A keyed gear on a motor shaft must be kept from sliding off by one M6 screw in the shaft's end, but the 22 mm shaft stops 14 mm inside the gear's open bore. The gear's end face is flat out to more than 60 mm, with a keyway that reaches 13.8 mm from the axis, and the floor of the greased well is 7 mm beyond that face. Design what goes between screw and gear, for 500 motors a year.

Since the bore is open at its end, an ordinary M6 washer would fall into it. This one is 32 mm across, so it bears on the gear's face all round the 22 mm bore and reaches past the keyway.

Height is short: 7 mm to the floor of the well. A cap head alone would take 6 mm on top of the washer, so the screw is countersunk and ends flush. Its cone needs about 3.5 mm of depth. A thickness of 4.5 mm leaves 1 mm of plain hole below the cone and stiffens the washer across the open bore, and 2.5 mm stay free under it.

It is turned and parted off C45 bar with a 6.6 mm hole, then faced, so that both sides are parallel and the screw pulls straight. The edges have 0.3 mm chamfers.

CAD program (CadQuery, mm):

```python
"""Pinion washer."""

import cadquery as cq

CLEARANCE = {3: 3.4, 4: 4.5, 5: 5.5, 6: 6.6, 8: 9, 10: 11, 16: 18}
SUNK_HEAD = 2.24  # a countersunk head, in diameters

WASHER = 3

result = (
    cq.Workplane("XY")
    .circle(32 / 2)
    .extrude(WASHER + 1.5)
    .edges("%CIRCLE")
    .chamfer(0.3)
    .faces(">Z")
    .workplane()
    .cskHole(CLEARANCE[6], SUNK_HEAD * 6 + 0.1, 90)
)
```
